Please design the intermediate gear that carries a motor's drive across to a robot's J4 reducer.

Datum: the reducer's gear, which has 54 teeth. The motor's pinion has 30 teeth, its axis 265 mm away. Both are spur gears of module 2.5 and 20 degrees, with faces 16 mm wide at the same level. The new gear runs on a fixed pin on the line between them, 147.5 mm from the datum, on one 6204 ball bearing (20 × 47 × 14 mm) whose outer ring it must hold. The housing leaves a round room of 173 mm about the pin.

At J4's peak of 4000 N m, through a 56:1 reducer, the tooth force is 1.06 kN, in both directions. Pitch speed reaches 12 m/s, in oil. Each mesh may have 0.1 mm of backlash. 200 a year.

The centres settle the tooth count. Of the 147.5 mm to the reducer's gear, that gear's pitch radius takes 67.5, which leaves 80 mm, or 64 teeth. On the other side 80 + 37.5 = 117.5 mm closes the 265. The tip diameter is 165 mm, so 4 mm stays free all round in the housing.

An idler's teeth are bent one way by the driver and the other way by the driven gear on every turn. With the full 16 mm face the bending stress is 1060 / (16 × 2.5 × 0.42), about 63 MPa, which is low for case-hardened 16MnCr5. The hard flanks are there for wear at 12 m/s.

The blank is a plain disc, turned and hobbed, with 1 mm chamfers at the tips so that it slides into mesh. The bearing is pressed into a 46.98 mm seat, ground after hardening, against a 2 mm lip with a 41 mm bore.

The model, in build123d:

```python
"""J4 idler, about its own pin's axis, which lies 147.5 mm from that of the reducer's gear; z = 0 is the face with the bearing's lip."""

import math
from functools import cache
from typing import NamedTuple
from build123d import *

CUT = Mode.SUBTRACT
BEARING_PRESS = 0.02
KEYS = {16: (5, 5, 3), 20: (6, 6, 3.5), 22: (6, 6, 3.5), 42: (12, 8, 5), 45: (12, 8, 5), 80: (12, 8, 5)}  # shaft: key's width, height, depth in the shaft


def polar(radius, angle):
    return radius * math.cos(math.radians(angle)), radius * math.sin(math.radians(angle))


def up(height):
    return Pos(0, 0, height)


def turn(angle):
    return Rot(0, 0, angle)


def outline(*corners):
    """A face through corners (u, v) or (u, v, radius)."""
    with BuildSketch() as sketch:
        Polygon(*[c[:2] for c in corners], align=None)
        for u, v, radius in (c for c in corners if len(c) > 2):
            fillet(sketch.vertices().sort_by_distance((u, v, 0))[0], radius)
    return sketch.sketch


def oblong(u, v, width, height, radius=0, angle=0):
    """A rectangle about (u, v); a slot if its radius is half its width."""
    with BuildSketch() as sketch:
        with Locations(Pos(u, v) * turn(angle)):
            if 2 * radius >= min(width, height):
                SlotOverall(max(width, height), min(width, height), rotation=90 * (height > width))
            elif radius:
                RectangleRounded(width, height, radius)
            else:
                Rectangle(width, height)
    return sketch.sketch


def slab(face, place, start, end, mode=Mode.ADD):
    """Extrudes a face that is drawn on a place, from start to end along that place's z."""
    extrude(place * up(start) * face, amount=abs(end - start), dir=Plane(place).z_dir * math.copysign(1, end - start), mode=mode)


def along_z(face, z0, z1, mode=Mode.ADD):
    slab(face, Location(), z0, z1, mode)


def spun(*corners, place=Location(), mode=Mode.ADD):
    """Revolves corners (radius, z) or (radius, z, fillet) about the z of a place."""
    revolve(place * Plane.XZ.location * outline(*corners), Plane(place).location.z_axis, mode=mode)


def steps(start, *lands, edge=0.5, inside=False):
    """The line (radius, z) of a turned face from its start through lands (diameter, up to z), with its outer corners chamfered. A pair of diameters is a cone."""
    out, line, z0 = -1 if inside else 1, [], start
    ends = [d if isinstance(d, tuple) else (d, d) for d, _ in lands]
    for k, ((d0, d1), (_, z1)) in enumerate(zip(ends, lands)):
        before, after = (ends[n][end] if 0 <= n < len(lands) else -out * 1e6 for n, end in ((k - 1, 1), (k + 1, 0)))
        low, high = (d0 == d1 > 0 and out * (d0 - other) > 3 * edge > 0 and other != 0 for other in (before, after))
        line += [(d0 / 2 - out * edge, z0), (d0 / 2, z0 + edge)] if low else [(d0 / 2, z0)] * (d0 != before)
        line += [(d1 / 2, z1 - edge), (d1 / 2 - out * edge, z1)] if high else [(d1 / 2, z1)]
        z0 = z1
    return line


class Turned(NamedTuple):
    """A round piece along z: its outer and inner lines, and its threads (diameter, pitch, from, to, male)."""
    outer: list
    inner: list
    threads: tuple = ()


def turned(start, outside, inside=(), edge=0.5, threads=()):
    return Turned(steps(start, *outside, edge=edge), steps(start, *(inside or [(0, outside[-1][1])]), edge=edge, inside=True), threads)


def revolved(shape):
    spun(*shape.outer, *shape.inner[::-1])


def keyway_top(bore):
    """From the axis to the top of the keyway in a hub."""
    width, height, depth = KEYS[bore]
    return bore / 2 + height - depth + 0.3


def hub_keyway(bore, z0, z1):
    along_z(oblong(keyway_top(bore) / 2, 0, keyway_top(bore), KEYS[bore][0]), z0, z1, CUT)


class Teeth(NamedTuple):
    module: float
    count: int

    @property
    def backlash(self):
        """Each tooth is so much thinner than half the pitch."""
        return 0.02 * self.module

    @property
    def radius(self):
        return self.module * self.count / 2

    @property
    def tip(self):
        return 2 * (self.radius + self.module)


def flank(teeth, spread=1):
    """Points (height over the pitch circle, half the tooth's angle) up a 20 degree involute. On a bevel gear's back cone the teeth lie on a circle that is spread times as large."""
    pressure, pitch = math.radians(20), teeth.radius * spread
    base = pitch * math.cos(pressure)
    first, last = (math.sqrt(max((pitch + height * teeth.module) / base, 1) ** 2 - 1) for height in (-1.25, 1))
    foot = (math.pi * teeth.module / 2 - teeth.backlash) / (2 * pitch) + math.tan(pressure) - pressure
    rolls = [first + (last - first) * k / 6 for k in range(7)]
    return [(base * math.hypot(1, roll) - pitch, spread * math.degrees(foot - roll + math.atan(roll))) for roll in rolls]


def involute(teeth):
    """The outline of a spur gear with a tooth on +x."""
    points, root, edges = flank(teeth), teeth.radius - 1.25 * teeth.module, []
    for k in range(teeth.count):
        at, following = 360 * k / teeth.count, 360 * (k + 1) / teeth.count
        rising, falling, beyond = ([Vector(polar(teeth.radius + height, middle + way * half)) for height, half in points] for middle, way in ((at, -1), (at, 1), (following, -1)))
        gap = [falling[0], *[foot.normalized() * root for foot in (falling[0], beyond[0]) if foot.length > root + 0.01], beyond[0]]
        edges += [Edge.make_spline(rising), Edge.make_line(rising[-1], falling[-1]), Edge.make_spline(falling[::-1]), *map(Edge.make_line, gap, gap[1:])]
    return Face(Wire(edges))


@cache
def sleeve(inner, outer, length):
    """A plain ring on z = 0: bearing rings, seals and caps."""
    with BuildPart() as ring:
        revolved(turned(0, [(outer, length)], [(inner, length)], edge=0.3))
    return ring.part


@cache
def bearing_rings(bore, outside, width, race):
    """Inner and outer ring."""
    if race:
        return sleeve(bore, race, width), sleeve(race + 0.1, outside, width)
    race, low, high = round(bore + 0.32 * (outside - bore), 1), 0.3 * width, 0.7 * width
    with BuildPart() as inner:
        revolved(Turned(steps(0, (race, low), (race - 1.5, high), (race, width), edge=0), steps(0, (bore, width), edge=0.3, inside=True)))
    with BuildPart() as outer:
        revolved(Turned(steps(0, (outside, width), edge=0.3), steps(0, (race + 0.1, low + 0.05), (race - 1.4, high - 0.05), (race + 0.1, width), edge=0)))
    return inner.part, outer.part


class Bearing(NamedTuple):
    bore: float
    outside: float
    width: float
    race: float = 0

    @property
    def seat(self):
        return self.outside - BEARING_PRESS

    def rings(self):
        return bearing_rings(*self)


B6204 = Bearing(20, 47, 14)
SPUR, J4_TEETH, J4_IDLER_TEETH, J5_IDLER_TEETH, IDLER_TEETH = (Teeth(2.5, count) for count in (30, 54, 64, 27, 38))
SPUR_WIDTH = 16


def rim(teeth, width=SPUR_WIDTH):
    """The lands of a blank that become teeth, chamfered so that they slide into mesh."""
    return [((teeth.tip - 2, teeth.tip), 1), (teeth.tip, width - 1), ((teeth.tip, teeth.tip - 2), width)]


class Gear(NamedTuple):
    """A spur gear: teeth from z = 0 to width, on a turned blank."""
    teeth: Teeth
    width: float
    blank: Turned
    keyed: int = 0


J4_IDLER, J5_IDLER, IDLER = (Gear(teeth, SPUR_WIDTH, turned(0, rim(teeth), [(41, 2), (B6204.seat, SPUR_WIDTH)], edge=0)) for teeth in (J4_IDLER_TEETH, J5_IDLER_TEETH, IDLER_TEETH))
gear = J4_IDLER

with BuildPart() as wheel:
    revolved(gear.blank)
    with BuildSketch() as gaps:
        Circle(gear.teeth.tip / 2 + 2)
        add(involute(gear.teeth), mode=CUT)
    extrude(gaps.sketch, gear.width, mode=CUT)
    if gear.keyed:
        hub_keyway(gear.keyed, gear.blank.outer[0][1], gear.blank.outer[-1][1])

result = wheel.part
```
